The rear length of a robot's hollow forearm shaft carries a taper roller bearing and a drive gear, with oil outside and cables inside. From its rear end face: the gear fits over 110 mm for the first 6 mm and needs twelve M8 screws and four 8 mm pins on a 93 mm circle; the bearing, 110 mm bore, sits from 19 to 44 mm; the front length begins at 269 mm with a 106 mm bore, sixteen M8 threads and two 8 mm pin holes on a 128 mm circle. A fixed cable guide, 72 mm across, reaches 24 mm into the rear end, and the housing leaves 158 mm across at the front joint; the shaft sees 2,100 Nm of peak torque, which at the gear's 264 mm pitch circle puts 17 kN on its teeth, 15 mm behind the rear end face, and the arm's load puts another 6 kN across the bearing; 500 are needed a year.

The guide sets the bore at 76 mm and the bearing sets the outside at 110 mm. That leaves a 17 mm wall, which just suits M8 threads in the rear end, with 4.5 mm of metal on each side beyond the first 1.6 mm.

Stress is low. At the front flange, 6 kN × 0.225 m bends a section of 101 cm³ to about 13 MPa, and the torque adds 10 MPa of shear. The gear's 17 kN acts 47 mm behind the bearing's middle and bends the shaft there to 8 MPa; a third of that is left at the flange, as the front bearing sits 110 mm further on, and makes 16 MPa in all. Ductile iron is ample, and a sand casting needs little turning to become a flanged tube.

The flange is 146 mm across and 12 mm thick, inside the housing's 158 mm. Its sixteen screws sit just outside the journal. A spigot 6 mm long centres the front length; it is ground in one chucking with the journal, so bearing and joint run true.

The outer corner of the rear end is stepped 2.7 × 1.6 mm for an O-ring, which keeps oil from the cables.

The part in CadQuery (millimetres):

```python
"""Tube tail, along z: its rear end face lies at z = -214, and its front points to +z."""

import math
import cadquery as cq


def steps(count, first=0.0):
    return tuple(first + 360 * k / count for k in range(count))


def polar(radius, angle):
    return radius * math.cos(math.radians(angle)), radius * math.sin(math.radians(angle))


def pinned(radius, count, pins):
    """A screw circle in which pins take the places at those angles: the screws, the pins."""
    return (radius, tuple(a for a in steps(count) if a not in pins)), (radius, pins)


def ring(pattern):
    """The spots of a screw circle (radius, angles)."""
    return [polar(pattern[0], a) for a in pattern[1]]


PLAY = 0.02  # a side, off a pilot
TIGHT = 0.01  # a side, on a pressed shaft
PITCH = {8: 1.25}
TAP_DRILL = {8: 6.8}
CLEAR = {8: 9.0}
REAR_BEARING = (110, 150, 25)  # 32922
HUB_PIN = (8, 24)
TAIL_O_RING = (106, 2)
O_RING_STEP = (2.7, 1.6)
ROLL_GEAR_RING, ROLL_GEAR_PINS = pinned(46.5, 16, steps(4))
TAIL_RING = (64, steps(16))  # the forearm tube is bolted together from two lengths that the lathe can bore
TAIL_PINS = (TAIL_RING[0], steps(2, 11.25))
TAIL_END = -214
TUBE_JOINT = 55
REAR_JOURNAL = REAR_BEARING[0] / 2 + 2.5 * TIGHT

TAIL_FLANGE, TUBE_BORE = 12, TAIL_O_RING[0] / 2
EDGE = 0.5
BORE = 38
FLANGE = 73
O_RING_SEAT = REAR_BEARING[0] / 2 - O_RING_STEP[0]
SPIGOT = TUBE_BORE - PLAY
SHOULDER = TAIL_END + O_RING_STEP[1]
FLANGE_BACK = TUBE_JOINT - TAIL_FLANGE
FRONT = TUBE_JOINT + 6

TAIL_SECTION = [
    (BORE + EDGE, TAIL_END),
    (O_RING_SEAT - EDGE, TAIL_END),
    (O_RING_SEAT, TAIL_END + EDGE),
    (O_RING_SEAT, SHOULDER),
    (REAR_JOURNAL - EDGE, SHOULDER),
    (REAR_JOURNAL, SHOULDER + EDGE),
    (REAR_JOURNAL, FLANGE_BACK),
    (FLANGE - EDGE, FLANGE_BACK),
    (FLANGE, FLANGE_BACK + EDGE),
    (FLANGE, TUBE_JOINT - EDGE),
    (FLANGE - EDGE, TUBE_JOINT),
    (SPIGOT, TUBE_JOINT),
    (SPIGOT, FRONT - EDGE),
    (SPIGOT - EDGE, FRONT),
    (BORE + EDGE, FRONT),
    (BORE, FRONT - EDGE),
    (BORE, TAIL_END + EDGE),
]


def turned(profile):
    """Revolves (radius, height) points about z."""
    return cq.Workplane("XZ").polyline(profile).close().revolve(360, (0, 0, 0), (0, 1, 0))


def rear_holes(pattern, profile):
    """Blind holes of one turned profile, from the rear end face into the part."""
    tool = turned(profile).val()
    return (
        cq.Workplane("XY", origin=(0, 0, TAIL_END))
        .pushPoints(ring(pattern))
        .eachpoint(lambda spot: tool.moved(spot), useLocalCoordinates=True)
    )


def flange_holes(pattern, d):
    """Through holes in the flange."""
    return (
        cq.Workplane("XY", origin=(0, 0, TUBE_JOINT))
        .pushPoints(ring(pattern))
        .circle(d / 2)
        .extrude(-(TAIL_FLANGE + 1))
    )


TIP = math.tan(math.radians(20))

# gear screws
thread, thread_depth = 8, 17
core = TAP_DRILL[thread] / 2
drill_depth = thread_depth + 2 * PITCH[thread]
gear_screws = rear_holes(ROLL_GEAR_RING, [
    (0, -0.5),
    (thread / 2, -0.5),
    (thread / 2, thread_depth),
    (core, thread_depth),
    (core, drill_depth),
    (0, drill_depth + core * TIP),
])

# gear pins
pin, pin_depth = HUB_PIN[0] / 2, HUB_PIN[1] / 2
gear_pins = rear_holes(ROLL_GEAR_PINS, [
    (0, -0.5),
    (pin, -0.5),
    (pin, pin_depth),
    (0, pin_depth + pin * TIP),
])

result = (
    turned(TAIL_SECTION)
    .cut(gear_screws)
    .cut(gear_pins)
    .cut(flange_holes(TAIL_RING, CLEAR[8]))  # tube screws
    .cut(flange_holes(TAIL_PINS, HUB_PIN[0]))  # tube pins
)
```
